Four posts carry the whole upper body of a hospital robot above its chassis, 1,200 a year. From the chassis plate's top face (5 mm thick, 9 mm holes) it is 233 mm to the underside of a 4 mm deck with a 13 mm hole, on which stands a spacer with a socket 13 mm wide and 9 deep and a 9 mm bore above it; the post must align deck and spacer, and it passes a 27 mm hole in a plastic cover just under the deck. With someone leaning on the robot, one post sees up to 600 N in compression, 400 N in tension and 35 N sideways at its top, in a dry interior.

These loads hardly stress the post; squareness and simple alignment matter more. I use 25 mm bright bar of 6061-T6, which passes the 27 mm hole as bought, so the outside needs no turning.

The ends are faced 233 mm apart up to the shoulder, which carries the deck. Above it a pilot of 12.6 mm, 11 mm long, goes through the deck and 7 mm into the spacer's socket, short of its bottom, so the load stays on the shoulder. One feature thus centres both neighbours.

Each end has an M8 thread 26 mm deep for bolts through the neighbours' 9 mm holes. Round the thread about 440 mm² of the full bar remains, so 600 N gives 1.4 MPa. In the pilot only 74 mm² remains: 400 N of tension gives 5.4 MPa there, and the upper bolt, if tightened to 10 kN, about 135 MPa. That is the post's highest stress, and 6061-T6 bears it, as it yields at 240 MPa or more. Sideways, 35 × 233 = 8.2 N m bends the full bar with 5 MPa.

CAD program (build123d, mm):

```python
"""Base post."""

import math
from build123d import *

SLOT_Z = (281, 308)
PITCH = {3: 0.5, 4: 0.7, 5: 0.8, 6: 1, 8: 1.25, 10: 1.5}
LEAD_IN = 0.5
CHASSIS_Z = 75
POST_D = 25
POST_PILOT = (12.6, 11)
CUT = Mode.SUBTRACT


def corners(points):
    """The lines and arcs of a closed outline."""
    spots, bends = [Vector(p[0], p[1]) for p in points], []
    for k, here in enumerate(spots):
        if len(points[k]) < 3 or not points[k][2]:
            bends.append([here])
            continue
        back, on = (spots[k - 1] - here).normalized(), (spots[(k + 1) % len(spots)] - here).normalized()
        half, r = math.radians(back.get_angle(on)) / 2, points[k][2]
        bends.append([here + back * r / math.tan(half), here + (back + on).normalized() * (r / math.sin(half) - r), here + on * r / math.tan(half)])
    edges = []
    for bend, following in zip(bends, bends[1:] + bends[:1]):
        if len(bend) == 3:
            edges.append(Edge.make_three_point_arc(*bend))
        if (bend[-1] - following[0]).length > 1e-6:
            edges.append(Edge.make_line(bend[-1], following[0]))
    return edges


def outline(points):
    face = Face(Wire(corners(points)))
    return face if face.normal_at().Z > 0 else -face


def turned(points):
    """A solid of revolution from an outline of (radius, z)."""
    with BuildPart() as solid:
        with BuildSketch(Plane.XZ):
            add(outline(points))
        revolve(axis=Axis.Z)
    return solid.part


FLIP = Rot(180, 0, 0)


def blind_thread(places, size, length):
    """A tapped hole in the part being built, with the tap drill's run-out and point."""
    core = round(size - PITCH[size] + 0.01, 1) / 2
    deep = length + 2 * PITCH[size]
    hole = turned([(0, 0), (size / 2, 0), (size / 2, -length), (core, -length), (core, -deep), (0, -deep - 0.6 * core)])
    with Locations(*places):
        add(hole, mode=CUT)


def stepped(stages, start=0):
    """The outline of a shaft from its stages (diameter, end), each smaller than the last, with a lead-in on each."""
    points = []
    for d, end in stages:
        points += [(d / 2, start), (d / 2, end - LEAD_IN), (d / 2 - LEAD_IN, end)]
        start = end
    return points


def shaft(line, bore=0):
    return turned([(bore / 2, line[0][1]), *line, (bore / 2, line[-1][1])])


POST_THREAD_L = 26
POST_L = SLOT_Z[1] - CHASSIS_Z
POST_LINE = stepped([(POST_D, POST_L), (POST_PILOT[0], POST_L + POST_PILOT[1])])

with BuildPart() as post:
    add(shaft(POST_LINE))
    blind_thread([FLIP, Pos(0, 0, POST_LINE[-1][1])], 8, POST_THREAD_L)

result = post.part
```
